- Closes the rear end of a small air cylinder at up to 6 bar, indoors, -10 to 60 °C.
- Datum: inner face of the retaining circlip (34 x 1.5), z into the cylinder, in mm.
- Seat in the aluminium body: 34 bore from z 0.6 to a step at z 3.7, where the bore narrows to 32. The circlip's groove ends at z 0.1, and from there a lead-in for the O-ring narrows from 34.6 to the 34 bore.
- The piston's flat rear face comes back to z 4.0. The bolt head in its middle, 8.5 across, comes back to z 2.7.
- An O-ring 31 x 1.5 seals against the 34 bore. It goes in past the circlip's groove.
- Thrust on the part: 908 mm² x 0.6 MPa = 545 N.
- It must come out again for a change of piston seal.
- Yearly need: 1,000.

A plain disc does the job, turned from 6061-T6 bar, parted off, faced in soft jaws and hard anodised.

At 3.5 mm thick it fills the space between circlip and step with 0.2 mm to spare, and the piston's face stays 0.5 mm away. The bolt head reaches further back, so the middle has a recess 11 mm across and 1.5 mm deep, which clears it by 0.7 mm. That leaves a 2 mm floor. Taken as a disc 2 mm thick all over, supported at its rim, it would see about 54 MPa at 6 bar, far below what the alloy bears.

The rim is 33.9 mm across for an easy fit in the 34 mm seat. Its groove is 1.9 mm wide with a 31.6 mm root, so the 1.5 mm cord is squeezed to 1.2 mm. Both rims are chamfered 0.3 mm to enter the seat without catching. The cap has no grip for a tool, so low-pressure air in the cylinder pushes it out once the circlip is off. It can fly out, as even 1 bar puts 91 N on it: point the rear end into a thick cloth, away from face and hands, wear eye protection and raise the pressure slowly from zero.

The model, in CadQuery:

```python
"""Cap."""

import cadquery as cq

GASKET_CORD, GASKET_GROOVE_W = 1.5, 1.9  # the O-ring's cord and the width of its groove
CAP_D, CAP_H, CAP_ROOT_D, CAP_LEAD = 33.9, 3.5, 31.6, 0.3
CAP_RECESS_D, CAP_RECESS_DEPTH = 11, 1.5

# gasket groove
groove = (
    cq.Workplane("XY")
    .workplane(offset=(CAP_H - GASKET_GROOVE_W) / 2)
    .circle(CAP_ROOT_D / 2 + GASKET_CORD)
    .circle(CAP_ROOT_D / 2)
    .extrude(GASKET_GROOVE_W)
)

cap = (
    cq.Workplane("XY")
    .circle(CAP_D / 2)
    .extrude(CAP_H)
    .edges("%CIRCLE")
    .chamfer(CAP_LEAD)
    .cut(groove)
    .faces(">Z")
    .workplane(origin=(0, 0, CAP_H))
    .hole(CAP_RECESS_D, CAP_RECESS_DEPTH)  # room for the piston bolt's head
)

result = cap
```
